This is the front half of an underwater thruster pod, and it also holds the pod to the hull. Stations run ahead from its rear face. A motor housing's 52 mm spigot with an O-ring enters 9 mm without turning, drawn in by two M3 rods at 17.5 mm radius on one diagonal; the 30 mm motor reaches to 34 mm. On the hull's side a boss hollowed to 28.5 mm radius bears from 32 to 78 mm. A wire nipple needs a 12 mm seat at 40 mm, its floor 23 mm from the axis. Two M4 bolts, 13 mm apart, cross the pod at 55 mm, in the wet. A lamp dome with an M50 × 1.5 thread and a 52 mm sealing bore seats at 87 mm. The lamp holder takes two M2.5 screws 12 mm apart. Sea pressure is 1.5 MPa; 500 a year.

The wet bolts settle the layout, because they have to cross a dry pod. I leave a solid web 11 mm thick at 55 mm and drill them through it, with 3.25 mm of metal either side of each 4.5 mm hole. Their heads sink into 8 mm counterbores. The web also carries the lamp holder's threads and the draw rods' holes, and two 9 mm holes let wires through.

The body is turned from 6061 at 57 mm, to fit the boss, and the cross features are milled. Behind the web the 52 mm socket runs 30 mm deep, much further than the spigot, which saves weight. Ahead of the web the inside is hollowed to 53 mm. The 2 mm wall there carries 1.5 × 28.5 / 2 = 21 MPa.

At the front a plain land with an O-ring groove comes before the thread, so the ring never rubs on the dome's thread. The groove's 48.8 mm floor squeezes a 2 mm cord by 20%. The motor housing's ring sits on the same floor and stands at 48.8 + 2 × 2 = 52.8 mm. A 52.6 mm mouth would be 0.2 mm too small, and its edge could nick the ring on the way in, so the rear socket opens to 53.2 mm and tapers to 52 mm over 1.7 mm, which ends 0.8 mm short of the ring's groove. The front ring stands as high, so I ask the lamp dome's designer for the same mouth. Hard anodising protects the outside.

CAD program (OpenSCAD, mm):

```openscad
// Lamp housing. The front half of a pod. The hull lies toward -x.

$fn = 96;
eps = 0.01;

HULL_Y = 108;
SIDES = [-1, 1];  // the two signs of a mirrored pair
EDGE = 0.5;  // lead-in chamfers
TAP_DRILL = 2.05;  // M2.5
PITCH = 0.45;
CLEAR_M3 = 3.4;
CLEAR_M4 = 4.5;
POINT = 140;
NIPPLE_AT = 143;
BOLT_AT = 158;
PORT_D = 12;
PORT_EDGE = 1;
BOLT_Z = 6.5;
POD_D = 57;
POD_BORE = 44;
SEAM_AT = 211;
COLLAR_AT = 298;
POD_THREAD = 50;
POD_LAND = 52;
SPIGOT_L = 18;
POD_GROOVE = [48.8, 2.5, 5.2];  // diameter, start, end
POD_RELIEF = [8, 10.5];
POD_RELIEF_D = 47.8;
SEAM_SOCKET = 32;
DRAW_R = 17.5;
DRAW_ANGLES = [45, 225];
WEB_T = 11;
WEB_HOLE = 9;
WEB_HOLE_R = 16.5;
BOLT_SEAT = 22.5;
POD_SEAT = 23;
WEB_AT = HULL_Y + BOLT_AT - SEAM_AT;  // middle of the lamp housing's web
LAMP_L = COLLAR_AT - SEAM_AT;
SOCKET_SCREW_X = 6;
PORT_WAY = 10;

LAMP_WEB = [WEB_AT - WEB_T / 2, WEB_AT + WEB_T / 2];
LAMP_END = LAMP_L + SPIGOT_L;

// A plain land for an O-ring, and a thread beyond it.
LAMP_SPIGOT = [
    [POD_LAND / 2 - 0.025, LAMP_L],
    [POD_LAND / 2 - 0.025, LAMP_L + POD_RELIEF[0] - EDGE],
    [POD_LAND / 2 - 0.225, LAMP_L + POD_RELIEF[0]],
    [POD_THREAD / 2, LAMP_L + POD_RELIEF[0]],
    [POD_THREAD / 2, LAMP_END - 1],
    [POD_THREAD / 2 - 1, LAMP_END]
];
LAMP_OUT = concat(
    [[POD_D / 2 - 0.3, 0], [POD_D / 2, 0.3], [POD_D / 2, LAMP_L]],
    LAMP_SPIGOT
);
// The bore ahead of the web, from its mouth down.
LAMP_AHEAD = [
    [POD_BORE / 2 + EDGE, LAMP_END],
    [POD_BORE / 2, LAMP_END - EDGE],
    [POD_BORE / 2, LAMP_WEB[1]],
    [0, LAMP_WEB[1]]
];
// The bore that takes a spigot; its mouth is wider than the spigot's O-ring.
LAMP_AFT = [
    [0, LAMP_WEB[0]],
    [POD_BORE / 2, LAMP_WEB[0]],
    [POD_BORE / 2, SEAM_SOCKET],
    [POD_LAND / 2, SEAM_SOCKET - 2],
    [POD_LAND / 2, 1.7],
    [POD_LAND / 2 + 0.6, 0]
];
LAMP_ROOM = [53, LAMP_WEB[1] + 2, LAMP_L - 2];  // hollowed to an even wall

LAMP_NIPPLE_AT = WEB_AT - BOLT_AT + NIPPLE_AT;


// The section of a groove around the spigot.
module groove(d, z0, z1, outer = 40) {
    translate([d / 2, LAMP_L + z0])
        square([outer - d / 2, z1 - z0]);
}

module body() {
    rotate_extrude()
        difference() {
            polygon(concat(LAMP_OUT, LAMP_AHEAD, LAMP_AFT));
            groove(POD_GROOVE[0], POD_GROOVE[1], POD_GROOVE[2]);
            groove(POD_RELIEF_D, POD_RELIEF[0], POD_RELIEF[1]);
            translate([0, LAMP_ROOM[1]])
                square([LAMP_ROOM[0] / 2, LAMP_ROOM[2] - LAMP_ROOM[1]]);
        }
}

// The nipple's port, from the hull's side inward.
module port() {
    translate([-POD_D / 2, 0, LAMP_NIPPLE_AT])
        rotate([0, 90, 0]) {
            translate([0, 0, -eps]) {
                cylinder(d = PORT_D, h = POD_D / 2 - POD_SEAT + eps);
                cylinder(d = PORT_WAY, h = 10 + eps);
                // The chamfer at the hole's mouth.
                cylinder(r1 = PORT_D / 2 + PORT_EDGE + eps,
                         r2 = PORT_D / 2 - PORT_EDGE,
                         h = 2 * PORT_EDGE + eps);
            }
        }
}

// A cross bolt's hole, and the seat for its head.
module bolt_hole() {
    translate([0, 0, WEB_AT])
        rotate([0, 90, 0]) {
            cylinder(d = CLEAR_M4, h = POD_D + 2 * eps, center = true);
            translate([0, 0, BOLT_SEAT])
                cylinder(d = 8, h = 10);
        }
}

module web_hole(d) {
    translate([0, 0, LAMP_WEB[0] - eps])
        cylinder(d = d, h = WEB_T + 2 * eps);
}

// A blind thread, and the drilled hole under it.
module tapped(size, depth) {
    drilled_depth = depth + 1.5 * PITCH + 0.05;
    rotate_extrude()
        polygon([
            [0, eps],
            [size / 2, eps],
            [size / 2, -depth],
            [TAP_DRILL / 2, -depth],
            [TAP_DRILL / 2, -drilled_depth],
            [0, -drilled_depth - TAP_DRILL / 2 / tan(POINT / 2)]
        ]);
}

difference() {
    body();
    port();
    for (s = SIDES) {
        translate([0, s * BOLT_Z, 0])
            bolt_hole();
        translate([0, s * WEB_HOLE_R, 0])
            web_hole(WEB_HOLE);
    }
    for (a = DRAW_ANGLES)
        translate([DRAW_R * cos(a), DRAW_R * sin(a), 0])
            web_hole(CLEAR_M3);
    for (s = SIDES)
        translate([s * SOCKET_SCREW_X, 0, LAMP_WEB[1]])
            tapped(2.5, 6);
}
```
